A horizontal clothes rail meets a vertical tube at each end, and this fitting joins them. The datum is the point where the two axes cross, with x outward along the rail and z up.

- Rail: 19.0 mm tube, arriving from -x and ending at x = 20.
- Upright: 19.0 mm tube from below, ending at z = -11.
- An end cap closes the outer end with a round plug, 12 mm long, tapering from 19.6 to 19.3 mm. Its plate needs a flat face.
- Up to 200 N comes down from the rail when all the clothes hang at one end.
- People also lift the empty 3 kg rack by the rail.
- The buyer pushes the joints together by hand; no tools.
- 400,000 a year; indoors, up to 40 °C.

Three push-in sockets in one PP moulding do the job without screws. Each has three ribs that grip, while the wall between them stands clear and can flex. On the 19 mm tubes the ribs are 0.2 mm tight.

The rail runs through to 20 mm beyond the upright's axis, in a socket 34 mm deep, so its weight comes down in line with the upright. The leg reaches 42 mm below the datum and holds 31 mm of the upright. The floor on which the upright bears is 1.3 mm thick at its thinnest.

Beyond the rail's end come a 2.2 mm web and the cap's socket, 15.8 mm deep, which puts the outer face at x = 38. The body is 23.5 mm across and the leg 23 mm, for walls near 2 mm. The mould splits through both axes, with a side core for each socket. Friction alone resists lifting, so that needs a pull test.

CAD program (CadQuery, mm):

```python
"""Top tee. The rail enters from -X, the end cap from +X, the upright from below."""

import cadquery as cq

UPPER_D = 19
WALL = 2.2
TIGHT, LEAD_IN, LEAD_ANGLE = 0.2, 0.4, 15  # undersize of a push fit, and its chamfer
LANDS, LAND_W, RELIEF = 3, 5, 0.4  # ribs that grip in a socket, and the bore's oversize between them
FITTING_D, TEE_LEG_D = 23.5, 23
TEE_IN, TEE_OUT, TEE_DROP = 14, 38, 42
RAIL_SEAT, UPRIGHT_SEAT = 20, 11
RINGS, RING_X, RING_PITCH, RING_R, RING_DEPTH = 3, 25, 4, 1, 0.4
PLUG_D = 19.4


def socket(mouth, first_rib, inward, d, depth):
    """The room of a socket for diameter d. Ribs grip, and the wall flexes between them, so that a hand can push it home"""
    bore, grip = (d + RELIEF) / 2, (d - TIGHT) / 2
    plane = cq.Plane(origin=mouth, xDir=first_rib, normal=inward)
    ribs = cq.Workplane(plane).polarArray(bore, 0, 360, LANDS).rect(WALL, LAND_W).extrude(depth)
    core = cq.Workplane(plane).circle(grip).extrude(depth)
    lead = cq.Workplane(plane).circle(grip + LEAD_IN).extrude(2 * WALL, taper=LEAD_ANGLE)
    return cq.Workplane(plane).circle(bore).extrude(depth).cut(ribs).union(core).union(lead)


ring_y = FITTING_D / 2 + RING_R - RING_DEPTH
rings = (
    cq.Workplane("XY")
    .center(RING_X, ring_y)
    .rarray(RING_PITCH, 1, RINGS, 1)
    .circle(RING_R)
    .revolve(360, (0, -ring_y, 0), (1, -ring_y, 0))
)
leg = cq.Workplane("XY").circle(TEE_LEG_D / 2).extrude(-TEE_DROP)

tee = (
    cq.Workplane("YZ", origin=(-TEE_IN, 0, 0))
    .circle(FITTING_D / 2)
    .extrude(TEE_IN + TEE_OUT)
    .cut(rings)
    .union(leg)
    .cut(socket((-TEE_IN, 0, 0), (0, 0, 1), (1, 0, 0), UPPER_D, TEE_IN + RAIL_SEAT))
    .cut(socket((TEE_OUT, 0, 0), (0, 0, -1), (-1, 0, 0), PLUG_D, TEE_OUT - RAIL_SEAT - WALL))
    .cut(socket((0, 0, -TEE_DROP), (1, 0, 0), (0, 0, 1), UPPER_D, TEE_DROP - UPRIGHT_SEAT))
)

result = tee
```
